This part encloses the nose of a spraying drone round its front arm. Datum: x from the centreline, y aft from the aircraft's centre, z up from the ground, mm.

- Fixes to an upright bulkhead at y −364 by four M4 at x ±41, z 530 and 572.
- The tub inside it is 104 wide at y −364 and 193 at y −266; its floor rises from z 462 at y −266 to 514 at y −364.
- The front arm runs forward at x 0, z 556. Its hinge block, 68 wide, ends at y −426; the collar ahead of it is 53 in diameter. The arm folds down through 111°, to 21° aft of plumb.
- The part must come off with arm and motor fitted.
- A cover sits on top, along a seam from (y −435, z 608) to (y −215, z 538), with two M3 at x ±43, z 590.
- Propeller tips sweep back to y −467.
- Outdoor use, chemicals, knocks; 2,000 a year.

The shape is a thin shell with wells and openings that all face forward, so it is injection moulded in glass-filled nylon, 2.5 mm thick. The cavity draws forward and forms the wells, vents and slot, and the core leaves through the open back and top. No slides are needed.

The arm decides the main feature. A slot 59 mm wide at the front clears the 53 mm collar by 3 mm a side. It runs right through the floor, so the arm can fold down, and the fairing can slide forward off the hinge and then lift away over the arm.

The bulkhead is 65 mm behind the front panel. Four wells, 13.4 mm outside, reach back to it and leave 3 mm under each screw head, so short M4 screws do. The hinge block between them sets their size: with the draft on both, the upper pair reaches in to x 34.4 beside the block's front corners, which stand at 33.9, so 0.5 mm is left a side. Wells 14.4 mm outside would leave only 0.03 mm, less than the moulding and the painted casting vary, and the fairing could jam on the hinge. The wall round the 10 mm bore is 1.7 mm. The front face stands at y −435, 32 mm from the propeller tips. Six narrow vents flank the slot. The top edge follows the cover's seam.

The part in build123d (millimetres):

```python
"""Nose fairing."""

import math
from functools import cache
from build123d import *

CUT = Mode.SUBTRACT
SIDES = (1, -1)
CLEAR = {3: 3.4, 4: 4.5, 5: 5.5, 6: 6.6}  # clearance holes, ISO 273
SHUT_OFF = 3  # draft where the halves of a mould shut on each other
PROW_TOP = 590
FRAME_DRAFT = 0.5
PROW_Y, TAIL_Y = -364, 406
FRONT_SEAT, REAR_SEAT, SWEEP = (109, -232), (126, 238), 20
ARMS = [((0, PROW_Y), -90, 556, 460, -90, 6),
        (FRONT_SEAT, -SWEEP, 501, 628, -4, 79),
        (REAR_SEAT, SWEEP, 525, 610, 176, -61),
        ((0, TAIL_Y), 90, 502, 410, -90, 0),
        ((-REAR_SEAT[0], REAR_SEAT[1]), 180 - SWEEP, 525, 610, 4, 38),
        ((-FRONT_SEAT[0], FRONT_SEAT[1]), 180 + SWEEP, 501, 628, 184, 111)]
FAIRING = ((-435, ((80, 620), (83, 561), (78, 503))), (-423, ((86, 620), (91, 561), (84, 499))), (-267, ((114, 620), (113, 535), (104, 457))))
FAIRING_WALL, PANEL_Y, PANEL = 2.5, -429, (-70, 512, 70, 597)
VENTS, VENT = (54, 64, 75.5), (4.5, 514, 556)
ARM_SLOT = 56  # it runs right through the floor, so that the fairing lifts off the fitted arm
FAIRING_BOLTS = [(s * 41, z) for z in (530, 572) for s in SIDES]
COVER_RIM = ((-435, 608), (-215, 538))  # (y, z) of the sloping seam
COVER_TAB = (43, 590)


def across(y):
    """The plane at y, drawn in (x, z); depths run toward -y."""
    return Plane.XZ.offset(-y)


def tan(angle):
    return math.tan(math.radians(angle))


def box(x0, y0, x1, y1, grow=0):
    return [(x0 - grow, y0 - grow), (x1 + grow, y0 - grow), (x1 + grow, y1 + grow), (x0 - grow, y1 + grow)]


def mirrored(half):
    return [*half, *((-x, y) for x, y in reversed(half) if x)]


def inset(outline, by):
    """The outline with every side moved inward."""
    corners = [Vector(p) for p in outline]
    hand = math.copysign(1, sum(a.cross(b).Z for a, b in zip(corners, corners[1:] + corners[:1])))
    normals = [(b - a).normalized().rotate(Axis.Z, 90 * hand) for a, b in zip(corners, corners[1:] + corners[:1])]
    return [tuple(p + (m + n) * by / (1 + m.dot(n)))[:2] for p, m, n in zip(corners, normals[-1:] + normals, normals)]


def polygon(outline, r=0):
    with BuildSketch() as sketch:
        Polygon(*outline, align=None)
        if r:
            fillet(sketch.vertices(), r)
    return sketch.face()


def prism(outline, on, depth, draft=0, r=0):
    """An outline, or a sketch, extruded from a plane; draft narrows it as it goes."""
    sketch = polygon(outline, r) if isinstance(outline, list) else outline
    if depth < 0:
        sketch, on = sketch.mirror(Plane.XZ), Plane(on.origin, x_dir=on.x_dir, z_dir=-on.z_dir)
    with BuildPart() as feature:
        extrude(sketch if sketch.normal_at().Z > 0 else -sketch, abs(depth), taper=draft)
    return feature.part.moved(on.location)


def rod(at, way, d, length, draft=0):
    """A cylinder from a point along a direction; draft narrows it as it goes."""
    on = Plane(at, z_dir=way)
    return Solid.make_cone(d / 2, d / 2 - length * tan(draft), length, on) if draft else Solid.make_cylinder(d / 2, length, on)


def pad(outline, on, depth, draft=0, r=0, mode=Mode.ADD):
    add(prism(outline, on, depth, draft, r), mode=mode)


def slope(a, b):
    """The plane through two (y, z) points, square to the side view, facing up."""
    normal = Vector(0, a[1] - b[1], b[0] - a[0])
    return Plane((0, *a), x_dir=(1, 0, 0), z_dir=normal if normal.Z > 0 else -normal)


def point(place, *p):
    return tuple((place * Pos(*p)).position)


BULKHEAD = Pos(0, PROW_Y, PROW_TOP) * Rot(X=FRAME_DRAFT) * Pos(0, 0, -PROW_TOP)


def fairing_body(by=0):
    """The fairing's outside, or with `by` the room in it, which is open at the back."""
    with BuildPart() as body:
        loft([across(y + (by, by / 2, 0)[k]) * polygon(inset(mirrored(half), by)) for k, (y, half) in enumerate(FAIRING)], ruled=True)
    return body.part


def fairing_room():
    """The room in the fairing, behind its sunk panel."""
    front = FAIRING[0][0]
    with BuildPart() as room:
        add(fairing_body(FAIRING_WALL))
        pad(box(*PANEL, FAIRING_WALL + 1), across(front), front - PANEL_Y - FAIRING_WALL, 10, r=6, mode=CUT)
    return room.part


def fairing_windows():
    """The slot for the front arm, and the vents."""
    front, (wide, low, high) = FAIRING[0][0], VENT
    with BuildSketch() as slot:
        with Locations((0, ARMS[0][2] - 80)):
            SlotCenterToCenter(160, ARM_SLOT + 3, rotation=90)
    return [prism(slot.face(), across(front), front - FAIRING[-1][0], 0.6), *(prism(box(s * x - wide / 2, low, s * x + wide / 2, high), across(front), -10, SHUT_OFF, r=1.5) for x in VENTS for s in SIDES)]


def fairing_holes():
    """The screw wells, and the holes for the cover's screws."""
    return [*(rod(mouth, (0, 1, 0), 10, deep - 3, 0.75) + rod(mouth, (0, 1, 0), CLEAR[4], deep) for mouth, deep in FAIRING_WELLS),
            *(rod((s * COVER_TAB[0], FAIRING[0][0], COVER_TAB[1]), (0, 1, 0), CLEAR[3], 10) for s in SIDES)]


FAIRING_WELLS = [((x, PANEL_Y, z), point(BULKHEAD, x, 0, z)[1] - PANEL_Y) for x, z in FAIRING_BOLTS]


@cache
def make_nose_fairing():
    front = FAIRING[0][0]
    with BuildPart() as fairing:
        add(fairing_body())
        add(fairing_room(), mode=CUT)
        pad(box(*PANEL, 1), across(front), front - PANEL_Y, 10, r=4, mode=CUT)
        add([rod(mouth, (0, 1, 0), 13.4, deep, 0.75) for mouth, deep in FAIRING_WELLS])  # slim enough to clear the hinge block by 0.5 a side
        split(bisect_by=slope(*COVER_RIM), keep=Keep.BOTTOM)
        add(fairing_windows() + fairing_holes(), mode=CUT)
    return fairing.part


result = make_nose_fairing()
```
